Each track sprocket needs two discs that run between the belt's rows of lugs and stop the belt from walking sideways off the teeth. From the track's mid-plane, the hub offers a face at 33 mm, 96 mm in diameter, with six M8 threads on a 78 mm circle and a 55.8 mm pilot passing outward through it. A toothed ring with a 56 mm bore and six 9 mm holes on the same circle must be held with its inner face at 51 mm, and half the sprocket's 215 N m peak passes between ring and hub here. The lugs' near sides are at 44 mm, their tips at 80 mm radius and the belt's inner face at 104 mm radius. It all runs in water and grit; make 400 a year.

One piece does two jobs: it guides the lugs and spaces the toothed ring from the hub. The boss is 96 mm in diameter and 18 mm thick, so the ring lands at 51 mm. It stays well inside the lug tips at 80 mm radius. Six through holes let the ring's screws clamp ring, disc and hub together; 108 N m on a 39 mm radius is only 460 N a screw.

Outside the boss the disc thins to 9 mm and ends at 42 mm, which leaves the lugs 2 mm. Its 102 mm radius stays 2 mm clear of the belt, so the teeth alone set the belt's height. A 4 mm chamfer on the outer rim leads a stray lug back into its lane.

It is laser-cut from 6061 plate, turned on both faces and drilled in a jig. Six 30 mm holes lighten the web.

CAD program (CadQuery, mm):

```python
"""Guide disc."""

import cadquery as cq

CLEAR = {3: 3.4, 4: 4.5, 5: 5.5, 6: 6.6, 8: 9.0, 10: 11.0, 12: 13.0, 16: 18.0}
SPROCKET_R = 104
DISC_OUT = 42
RING_X = 51
RING_PILOT = 56
RING_PCD = 78
GUIDE_IN, GUIDE_R, HUB_FLANGE_R = 33, SPROCKET_R - 2, 48

GUIDE_HOLES = (136, 30)  # circle, diameter

# disc
part = (
    cq.Workplane("XY", origin=(0, 0, GUIDE_IN))
    .circle(GUIDE_R)
    .extrude(DISC_OUT - GUIDE_IN)
    .faces("<Z").edges().chamfer(1)
    .faces(">Z").edges().chamfer(4)
)

# hub flange and pilot bore
part = (
    part.faces(">Z").workplane()
    .circle(HUB_FLANGE_R)
    .extrude(RING_X - DISC_OUT)
    .faces(">Z").edges().chamfer(0.5)
    .faces(">Z").workplane()
    .hole(RING_PILOT)
    .edges(cq.selectors.RadiusNthSelector(0)).chamfer(0.8)
)

# guide holes and ring bolts
top = cq.Workplane("XY", origin=(0, 0, GUIDE_IN))
guide_holes = (
    top.polarArray(GUIDE_HOLES[0] / 2, 30, 360, 6)
    .circle(GUIDE_HOLES[1] / 2)
    .extrude(DISC_OUT - GUIDE_IN)
)
ring_bolts = (
    top.polarArray(RING_PCD / 2, 30, 360, 6)
    .circle(CLEAR[8] / 2)
    .extrude(RING_X - GUIDE_IN)
)

result = part.cut(guide_holes).cut(ring_bolts)
```
